A 150 mm square aluminium column carries a robot arm, and this part joins it to the floor frame.

Take the column's axis as datum. The column has four M12 threads in its lower end at x ±60, y ±55 mm. The frame offers two level pads, each 50 mm wide and 240 mm long, centred at x ±125 mm. Each pad has M12 threads at y ±100 mm and a standing 8 mm dowel at y 0. Below the part, between the pads, 20 mm is free. The column arrives with this part already on, and is then lowered onto the frame and fixed from above.

Tipping moment is 550 N m in any direction, and the column must not lean noticeably. Yearly need: 300.

The column's screws at x ±60 sit between pads whose inner edges are at ±100, so the part works as a short bridge in bending. A flat plate does this with no welding.

Tipped forward, the column pivots on its front edge, 130 mm from the rear screws: 550 / 0.13 / 2 = 2.1 kN each. They pull the plate up, and a pad can't hold it down, only its screws can, 65 mm further out and 45 mm further back. With that 79 mm lever and an 80 mm wide strip, 20 mm of S235 sees about 31 MPa. Strength would allow less, but a 12 mm plate would bend 4.6 times as far, and that lean grows up the column.

The plate is 320 mm square with 10 mm corner radii, laser-cut. Eight 13 mm holes take the M12 screws. The column's four go in from below, with their 12 mm heads in the 20 mm gap. Two 8 mm holes are reamed for the dowels, so that the column returns to the same place.

The model, in OpenSCAD:

```openscad
// Column foot.

$fn = 96;

FLOOR_W = 320;
PAD_X = 125;
PAD_SCREWS = [-100, 100];
FOOT_L = 320;
COLUMN_FOOT_T = 20;
COLUMN_PORTS = [for (x = [-60, 60], y = [-55, 55]) [x, y]];

module floor_plate(length) {
    offset(r = 10) offset(delta = -10)
        square([FLOOR_W, length], center = true);
}

FOOT_SCREWS = [for (x = [-PAD_X, PAD_X], y = PAD_SCREWS) [x, y]];

module foot_holes(screws) {
    for (p = concat(screws, FOOT_SCREWS))
        translate(p) circle(d = 13);
    for (x = [-PAD_X, PAD_X])
        translate([x, 0]) circle(d = 8);
}

linear_extrude(height = COLUMN_FOOT_T)
    difference() {
        floor_plate(FOOT_L);
        foot_holes(COLUMN_PORTS);
    }
```
